A pool robot's tilting handle has an arm at each side. This part is the inner half of an arm; it holds a float and one end of the hand bar. Sizes run up the arm from the pivot axis and outward from the machine's middle plane.

- Pivot: 11 mm journal, 161 to 177 out, which tapers to 10.7 mm at its outer end. Beside it, up to 171.7 out, are wings of 12.5 mm radius, with a flat underside level with the axis; they must stop the handle 73.5° either side of upright.
- Hand bar: 33 mm tube, 198 up, ending 67 out, with two 3.5 mm screws 22 apart across the arm.
- Float: about 130 wide, from 172 to 262 up, put in from outside. It reaches from 177 out in to 83, and above 222 up in to 67.
- Outer cover: meets it 177 out, with one 4.2 mm screw 164 up, where the two bosses meet 179.5 out.
- Lift: 250 N at the bar's middle, 125 N per arm, carried by the pivot 155 out.
- It must flood and drain. Sun, pool water.
- 40,000 a year.

The bar's joint is the hard place. With 125 N acting 88 mm outside the bar's end, it has to pass 11 N·m. Both screws lie on the bar's neutral axis, so they pull over 16.5 mm, with about 330 N each.

The bar therefore sits 3 mm deep in a round seat whose floor is 4 mm thick, against 2.5 mm for the other walls. Two ribs behind it, which form a T and stand to 82 mm out, lead the moment into the cradle. The strength of this corner is to be tested. Sharp roots would raise the stress just there, so on the cradle's side the roots of the ribs and of the seat have a radius of 0.8 mm. Past the T's crossbar the back of the seat goes on for only 0.6 mm, and the radius is cut short at its edge. The corners where the ribs run into the seat's round side and the cradle's side walls are still sharp; they too must get a radius before the mould is made. The corner round the bar's end has 0.2 mm and can take no more, since the bar has no more room there and must still reach the floor.

The rest is an open shell in ASA, which stands the sun, injection moulded and parted at the cover's seam. The float drops in from that side, and the cradle is open at the top round it. In the hub a lug reaches 16.5° to each side of straight down, which meets the wings at 73.5°. Four 5 mm holes in the seat flood the bar, and two of 7 mm drain the cradle when the handle is laid over. With the handle upright they are almost 60 mm above the cradle's lowest point, and the water below them would only seep out past the float. The machine is lifted out that way, so two holes of 4 mm low in the end wall, 177 up and 7 to each side of the middle, drain all but the cradle's lowest few millimetres. They lie close under the seat, so the bar's corner is to be tested with them.

The model, in FreeCAD:

```python
"""Float housing."""

import math
import FreeCAD as App
import Part
from FreeCAD import Vector

WALL = 2.5
DRAFT = 1
DEEP_DRAFT = 0.6
ROOT_R, BAR_END_R = 0.8, 0.2  # roots of the bar's seat and its ribs, and the corner round the bar's end
PLAY = 0.3  # the hub ends so far short of the seam
BOSS_D = 9
PILOT_D = 3.3
SMALL_CLEAR_D = 3.9
HANDLE_LEAN = 73.5
ARM_WIDTH = 31
ARM_SCREW_U = 164
ARM_BOSS_Y = 179.5
HUB_Y = 161
ARM_Y = 167
ARM_SEAM_Y = 177
HOUSING_END_Y = 64
CRADLE = [(0, 160, 22), (76, 236, 17), (0, 298, 12)]  # the mouth takes the top corner away
CRADLE_MOUTH = [(32, 236, 15), (54, 253, 3), (54, 305)]
BAR_U, BAR_D, BAR_SEAT, BAR_PORT_PITCH, BAR_BLEND = 198, 33, 3, 22, (5, 7)
SEAT_THICK, SEAT_RIBS, SEAT_RIB_Y = 4, (2.2, 2.5), 82  # floor of the bar's seat, and its ribs across and along the arm
DRAIN_HOLES = [(54, 234, 7), (7, 177, 4)]  # across, up and diameter: for the handle laid over, and upright
PIVOT_D = 11
STOP_Y, STOP_R = 172, 6.1  # floor of the hub and foot of its lug


def slope(length, degrees):
    return length * math.tan(math.radians(degrees))


def polar(radius, degrees):
    return radius * math.cos(math.radians(degrees)), radius * math.sin(math.radians(degrees))


def both(half):
    """An outline from its right half."""
    return [*half, *((-c[0], *c[1:]) for c in reversed(half) if c[0])]


def oblong(width, height, radius=0, at=(0, 0)):
    return [(at[0] + sx * width / 2, at[1] + sy * height / 2, radius) for sx, sy in ((1, -1), (1, 1), (-1, 1), (-1, -1))]


def between(x0, x1, y0, y1, radius=0):
    return oblong(x1 - x0, y1 - y0, radius, ((x0 + x1) / 2, (y0 + y1) / 2))


def sketch(corners, inset=0.0, z=0.0, lean=0.0):
    """The wire round an outline, moved in all round by inset, and by lean for its draft."""
    if sum(a[0] * b[1] - a[1] * b[0] for a, b in zip(corners, [*corners[1:], corners[0]])) < 0:
        corners = corners[::-1]
    points, bends = [Vector(c[0], c[1], z) for c in corners], []
    for k, corner in enumerate(corners):
        come = (points[k] - points[k - 1]).normalize()
        go = (points[(k + 1) % len(points)] - points[k]).normalize()
        turn = math.atan2(come.cross(go).z, come.dot(go))
        side = math.copysign(1, turn)
        inward = Vector(0, 0, 1).cross(come + go).normalize()
        tip = points[k] + inward * ((inset + lean) / math.cos(turn / 2))
        radius = max(corner[2] - side * inset, 0.8) - side * lean if len(corner) > 2 and corner[2] else 0
        leg, rise = radius * abs(math.tan(turn / 2)), side * (radius / math.cos(turn / 2) - radius)
        bends.append((tip - come * leg, tip + inward * rise, tip + go * leg))
    edges = []
    for bend, following in zip(bends, [*bends[1:], bends[0]]):
        if (bend[0] - bend[2]).Length > 1e-6:
            edges.append(Part.Arc(*bend).toShape())
        edges.append(Part.LineSegment(bend[2], following[0]).toShape())
    return Part.Wire(edges)


def Pad(corners, z0, z1, draft=DRAFT, inset=0.0, edge=0.0):
    """An outline extruded from z0 to z1. It narrows that way by its draft; edge rounds its far end."""
    lean = slope(abs(z1 - z0), draft)
    solid = Part.makeLoft([sketch(corners, inset, z0), sketch(corners, inset, z1, lean)], True, True)
    if edge:
        solid = solid.makeFillet(edge, [e for e in solid.Edges if abs(e.CenterOfMass.z - z1) < 1e-4])
    return solid


def Post(d, z0, z1, draft=DEEP_DRAFT, at=(0, 0)):
    """A round boss, or a cored hole, of diameter d at z0. It narrows toward z1 by its draft."""
    height, base, axis = abs(z1 - z0), Vector(at[0], at[1], z0), Vector(0, 0, math.copysign(1, z1 - z0))
    if not draft:
        return Part.makeCylinder(d / 2, height, base, axis)
    return Part.makeCone(d / 2, d / 2 - slope(height, draft), height, base, axis)


def Pilot(d, z0, z1, at=(0, 0)):
    """The cored hole of a thread-forming screw, with its lead-in at z0."""
    way = math.copysign(1, z1 - z0)
    axis, height = Vector(0, 0, way), abs(z1 - z0)
    lead = Part.makeCone(d / 2 + 0.5, d / 2, 0.5, Vector(at[0], at[1], z0), axis)
    core = Part.makeCone(d / 2, d / 2 - slope(height, DEEP_DRAFT), height - 0.5, Vector(at[0], at[1], z0 + 0.5 * way), axis)
    return lead.fuse(core)


def housing_body(inset=0.0):
    half = ARM_WIDTH / 2
    cradle = Pad(both(CRADLE), ARM_SEAM_Y, HOUSING_END_Y + inset, DEEP_DRAFT, inset, edge=4 - inset)
    arm = Pad(both([(half, -half, half - 0.1), (half, BAR_U)]), ARM_SEAM_Y, ARM_Y + inset, DRAFT, inset, edge=3.5 - inset)
    seat = Post(BAR_D + 0.4 + 2 * inset, HOUSING_END_Y, HOUSING_END_Y + BAR_SEAT + inset * SEAT_THICK / WALL, at=(0, BAR_U))
    return cradle.fuse(arm).removeSplitter().cut(seat)


def ribs_on(foot, inset=0.0):
    """Both ribs on a slab that ends just under foot. The rooms beside them are cut with a rounded end, which leaves round roots."""
    across, half, lean = BAR_U + BAR_D / 2 + 1, SEAT_RIBS[1] / 2, slope(SEAT_RIB_Y - HOUSING_END_Y, DEEP_DRAFT)
    low, high = across - SEAT_RIBS[0] / 2, across + SEAT_RIBS[0] / 2
    block = Part.makeBox(130, high + 3 - CRADLE[0][1], SEAT_RIB_Y - HOUSING_END_Y - 1, Vector(-65, CRADLE[0][1], HOUSING_END_Y + 1))
    for room in (between(-90, 90, high, 250), between(half, 90, 140, low, 1.5), between(-90, -half, 140, low, 1.5)):
        block = block.cut(Pad(room, SEAT_RIB_Y + 1, foot - 0.02, DEEP_DRAFT, inset - lean, edge=ROOT_R))
    return block


def housing_ribs():
    """They carry the bar's moment into the cradle. They have round roots on the back of the seat and on the cradle's end wall."""
    ribs = ribs_on(HOUSING_END_Y + BAR_SEAT + SEAT_THICK, 0.02)  # a hair thicker, so that no faces coincide
    ribs = ribs.common(Post(BAR_D + 0.3 + 2 * WALL, HOUSING_END_Y + 1, SEAT_RIB_Y + 1, at=(0, BAR_U)))
    ribs = ribs.fuse(ribs_on(HOUSING_END_Y + WALL)).removeSplitter()
    return ribs.common(housing_body(1))


ring = ARM_WIDTH / 2 - WALL
housing = housing_body().cut(housing_body(WALL))
for y, radius in ((HOUSING_END_Y + WALL, ROOT_R), (HOUSING_END_Y + BAR_SEAT, BAR_END_R)):  # root of the seat, and the corner round the bar's end
    housing = housing.makeFillet(radius, [
        e for e in housing.Edges
        if abs(e.CenterOfMass.z - y) < 0.01
        and all(math.hypot(v.X, v.Y - BAR_U) < BAR_D / 2 + 4 for v in e.Vertexes)
    ])
housing = housing.cut(Pad(both(CRADLE_MOUTH), ARM_SEAM_Y + 1, HOUSING_END_Y - 1, DEEP_DRAFT))
for u in range(40, ARM_SCREW_U - 20, 30):
    housing = housing.fuse(Pad(oblong(ARM_WIDTH - 3, 1.6, 0, (0, u)), ARM_Y + 1.5, ARM_SEAM_Y - 1))
housing = housing.fuse(Post(BOSS_D, ARM_Y + 1, ARM_BOSS_Y, at=(0, ARM_SCREW_U)))
housing = housing.cut(Pilot(PILOT_D, ARM_BOSS_Y, ARM_Y + 1.5, at=(0, ARM_SCREW_U)))
housing = housing.fuse(housing_ribs()).removeSplitter()

# Hub, with the lug that meets the pivot's wings
housing = housing.fuse(Post(PIVOT_D + 6, ARM_Y + 1, ARM_SEAM_Y - PLAY))
housing = housing.fuse(Post(ARM_WIDTH - 2, ARM_Y + 1, STOP_Y + WALL))
housing = housing.fuse(Post(ARM_WIDTH - 0.8, ARM_Y + 2.4, HUB_Y))
housing = housing.cut(Post(2 * ring, HUB_Y, STOP_Y))
lug = [polar(r, -90 + sx * (90 - HANDLE_LEAN)) for r, sx in ((STOP_R, 1), (14.5, 1), (14.5, -1), (STOP_R, -1))]
housing = housing.fuse(Pad(lug, STOP_Y + 0.5, HUB_Y + 0.2, DEEP_DRAFT))
housing = housing.cut(Post(PIVOT_D + 0.1, STOP_Y, ARM_SEAM_Y))

# the collar that blends into the bar, and the ports through which the bar floods and drains
r, (spread, rise) = BAR_D / 2 + 0.2, BAR_BLEND
profile = Part.Face(sketch([
    (r, HOUSING_END_Y + 0.5), (r + spread, HOUSING_END_Y + 0.5), (r + spread, HOUSING_END_Y), (r + 1.5, HOUSING_END_Y - 0.3, 3),
    (r + 1.3, HOUSING_END_Y - rise), (r + slope(rise, DRAFT), HOUSING_END_Y - rise)]))
profile.rotate(Vector(0, 0, 0), Vector(1, 0, 0), 90)
collar = profile.revolve(Vector(0, 0, 0), Vector(0, 0, 1), 360)
collar.translate(Vector(0, BAR_U, 0))
housing = housing.fuse(collar).removeSplitter()
for sx in (1, -1):
    for sy in (1, -1):
        housing = housing.cut(Post(5, HOUSING_END_Y, HOUSING_END_Y + 8, 0, at=(sx * 5, BAR_U + sy * 8)))
    housing = housing.cut(Post(SMALL_CLEAR_D, HOUSING_END_Y, HOUSING_END_Y + 8, 0, at=(sx * BAR_PORT_PITCH / 2, BAR_U)))
    for x, u, d in DRAIN_HOLES:
        housing = housing.cut(Post(d, HOUSING_END_Y - 1, HOUSING_END_Y + 3, 0, at=(sx * x, u)))

# The seam lies at z = 0
result = housing.removeSplitter().translated(Vector(0, 0, -ARM_SEAM_Y))
Part.show(result)
```
